A drone's lithium pack, 84 × 162 × 55 mm and 1,070 g, drops into this tray from above and must not rock on its plug. Datum: hull centre (the pack's middle is at y 11), z from the pack's underside.

The hull's deck is at z 44.1, where the tray's rim is sealed. Deck bosses end at z 34.1, at (±24, −84) and (±20, 101). The hull floor's ties are at z −15.5, (±34.8, ±45).

Below hang a speed controller (holes on a 30.5 square about y −17, top at −15.1), a flight board (holes at x ±25.5, y 20.5 and 83.5, top at −6.8) and the plug, 24 × 8 at y −56, its flange at −8.8 with screws at x ±19. Two small radios, 26 × 10, need a dry place at y −99.5 and 101. A satellite lead rises at y −88.

A hard landing brings 65 N from the pack. Drips must stay above the electronics, and the tray must not feed a battery fire. 3,000 a year.

A tub with posts on its underside does all of this in one injection moulding. Flame-retardant ABS, grade V-0, goes out by itself once a flame is gone, so it adds little to a fire. It doesn't contain one: a burning pack melts through the floor to the boards below.

The wall is 1.8 mm up to the shelf and thins to 1.5 at the rim, where its outside leans in for the mould. The bay leaves 0.6 mm round the pack at the floor and flares 1 degree, for the mould and for easy entry. That play would let the pack lever on its plug, so eight round ribs, 34 mm high, close it to 0.15 mm a side at the floor.

A shelf at the height of the deck bosses runs out past both ends of the bay. It takes the four upper screws, gives the radios a flat underside to stick to, and has a 10 mm hole for the satellite lead.

Posts of 5 and 6 mm reach down to each board and to the hull's ties, with pilot holes for tapping screws. A collar surrounds the plug and stops 1 mm above its flange, which leaves room for a squeezed gasket. Inside corners are rounded 0.9 mm and the floor's outer edge 2.7, so the wall stays even.

The model, in CadQuery:

```python
"""Battery tray. x and y are the brief's; z is 135.7 more, since the pack's underside lies at BAY_Z."""

import math
import cadquery as cq

CORNERS = [(-1, -1), (1, -1), (1, 1), (-1, 1)]  # front right, front left, rear left, rear right
DECK_Z = 182
KEEL_Z = 118
WALL = 2.2
BATTERY = (84, 162, 55)
BAY_Y, BAY_Z, BAY_PLAY, BAY_R, TRAY_WALL = 11, 135.7, 0.6, 8, 1.8
SHELF_Z, SHELF_W, SHELF_FRONT, SHELF_REAR = 168, 60, -105, 106
SHELF_TOP = SHELF_Z + TRAY_WALL
TRAY_R, POST_ROOT_R = TRAY_WALL / 2, TRAY_WALL / 4  # inside corners of the tray, and the roots of its posts
TRAY_SCREWS = [(-24, -84), (24, -84), (-20, 101), (20, 101)]
TRAY_TIES = [(x, y) for x in (-34.8, 34.8) for y in (-45, 45)]
GUIDE_PLAY, GUIDE_HIGH, GUIDE_D, GUIDES_X, GUIDES_Y = 0.15, 34, 4, 25, 55  # ribs that hold the pack, so that its plug doesn't
GPS_Y = -88
GPS_HOLE = 10
PLUG_Y = -56
PLUG_SIZE = (24, 8)
PLUG_SCREW_X = 19
PLUG_DROP = 7
PLUG_SEAL_SQUEEZED = 1
ESC_Y, ESC_Z, ESC_PITCH = -17, 119, 30.5  # four-in-one controller: holes on a 30.5 square
ESC_SCREWS = [(a * ESC_PITCH / 2, ESC_Y + b * ESC_PITCH / 2) for a, b in CORNERS]
FLIGHT_Y = 52
FLIGHT_Z = 128.9
FLIGHT_HOLES = (25.5, 31.5)
BOARD_T = 1.6
FLIGHT_SCREWS = [(a * FLIGHT_HOLES[0], FLIGHT_Y + b * FLIGHT_HOLES[1]) for a, b in CORNERS]


def tan(angle):
    return math.tan(math.radians(angle))


def pegs(points, z, d, length, draft):
    """Round bosses or core pins, d across at their start; they widen by draft on the way up."""
    cone = cq.Solid.makeCone(d / 2, d / 2 + length * tan(draft), length)
    return cq.Workplane(origin=(0, 0, z)).pushPoints(points).eachpoint(lambda loc: cone.moved(loc), True)


def rounded_block(width, length, radius, z0, z1, draft, at=(0, 0)):
    """A block with round corners, of that size at z0, leaning in by draft toward z1."""
    less = abs(z1 - z0) * tan(draft)
    start = cq.Sketch().rect(width, length).vertices().fillet(radius)
    end = cq.Sketch().rect(width - 2 * less, length - 2 * less).vertices().fillet(radius - less)
    return (
        cq.Workplane(origin=(*at, z0))
        .placeSketch(start, end.moved(cq.Location(cq.Vector(0, 0, z1 - z0))))
        .loft(ruled=True)
    )


def bay(z0, z1, out=0.0, flare=1):
    """The battery bay between two heights, out further all round; it widens upward by flare."""
    grow = out + BAY_PLAY + (z0 - BAY_Z) * tan(1)
    return rounded_block(BATTERY[0] + 2 * grow, BATTERY[1] + 2 * grow, BAY_R + grow - BAY_PLAY, z0, z1, -flare, (0, BAY_Y))


def round_plug(out, z0, z1, draft):
    return rounded_block(PLUG_SIZE[0] + 2 * out, PLUG_SIZE[1] + 2 * out, 1 + out, z0, z1, draft, (0, PLUG_Y))


def tub(z0, z1, out=0.0):
    """The bay with the edge of its floor rounded, so that the wall runs evenly round it."""
    return bay(z0, z1, out).faces("<Z").edges().fillet(TRAY_R + out)


def shelf_joint(z):
    """Picks the edges at height z where the shelf meets the bay's wall, across its full width."""
    return lambda e: abs(e.Center().z - z) < 0.01 and abs(e.Length() - SHELF_W) < 0.01


floor, top = BAY_Z - TRAY_WALL, DECK_Z - WALL
x, y = (size / 2 + GUIDE_PLAY + GUIDE_D / 2 for size in BATTERY[:2])
guides = pegs(
    [(a * u, BAY_Y + b * v) for a, b in CORNERS for u, v in ((x, GUIDES_Y), (GUIDES_X, y))],
    BAY_Z, GUIDE_D, GUIDE_HIGH, -0.6,
)
# Posts: places, the height of their ends, diameter, and their pilot holes' diameter and depth
posts = [(TRAY_TIES, KEEL_Z + WALL, 6, 2.4, 13), (ESC_SCREWS, ESC_Z + BOARD_T, 6, 2.4, 12.5), (FLIGHT_SCREWS, FLIGHT_Z, 5, 1.8, 5.5),
         ([(s * PLUG_SCREW_X, PLUG_Y) for s in (-1, 1)], floor - PLUG_DROP, 6, 2.4, 7.6)]
shelf = (
    cq.Workplane(origin=(0, (SHELF_REAR + SHELF_FRONT) / 2, SHELF_Z))
    .box(SHELF_W, SHELF_REAR - SHELF_FRONT, TRAY_WALL, centered=(True, True, False))
    .edges("|Z")
    .fillet(8)
)

# the wall above the shelf, which leans in
rim = (
    bay(SHELF_Z - 1, top, TRAY_WALL + (TRAY_WALL + 1) * (tan(1) + tan(0.6)), -0.6)
    .union(shelf)
    .edges()
    .filter(shelf_joint(SHELF_TOP))
    .fillet(TRAY_R)
    .intersect(cq.Workplane(origin=(0, 0, SHELF_TOP)).box(300, 300, 50, centered=(True, True, False)))
)

tray = (
    tub(floor, SHELF_TOP, TRAY_WALL)
    .union(shelf)
    .edges()
    .filter(shelf_joint(SHELF_Z))
    .fillet(TRAY_R)
    .union(rim)
)
for places, z, d, _, _ in posts:
    tray = tray.union(pegs(places, z, d, floor - z + 0.5, 1))
tray = tray.edges().filter(lambda e: e.IsClosed() and abs(e.Center().z - floor) < 0.01).fillet(POST_ROOT_R)

# the plug's socket, below the floor
tray = (
    tray.union(round_plug(2.2, floor - PLUG_DROP + PLUG_SEAL_SQUEEZED, floor + 0.5, -1))
    .edges(cq.selectors.BoxSelector((-15, PLUG_Y - 7, floor - 0.1), (15, PLUG_Y + 7, floor + 0.1)))
    .fillet(TRAY_R)
)

tray = (
    tray.cut(tub(BAY_Z, top + 1).cut(guides))
    .cut(round_plug(0.2, floor - PLUG_DROP, BAY_Z + 1, -0.6))
    .cut(cq.Workplane(origin=(0, GPS_Y, SHELF_Z - 1)).circle(GPS_HOLE / 2).extrude(4))
    .cut(cq.Workplane(origin=(0, 0, SHELF_Z - 1)).pushPoints(TRAY_SCREWS).circle(3.2 / 2).extrude(4))
)
for places, z, _, pilot, deep in posts:
    tray = tray.cut(pegs(places, z, pilot, deep, -0.6))

result = tray
```
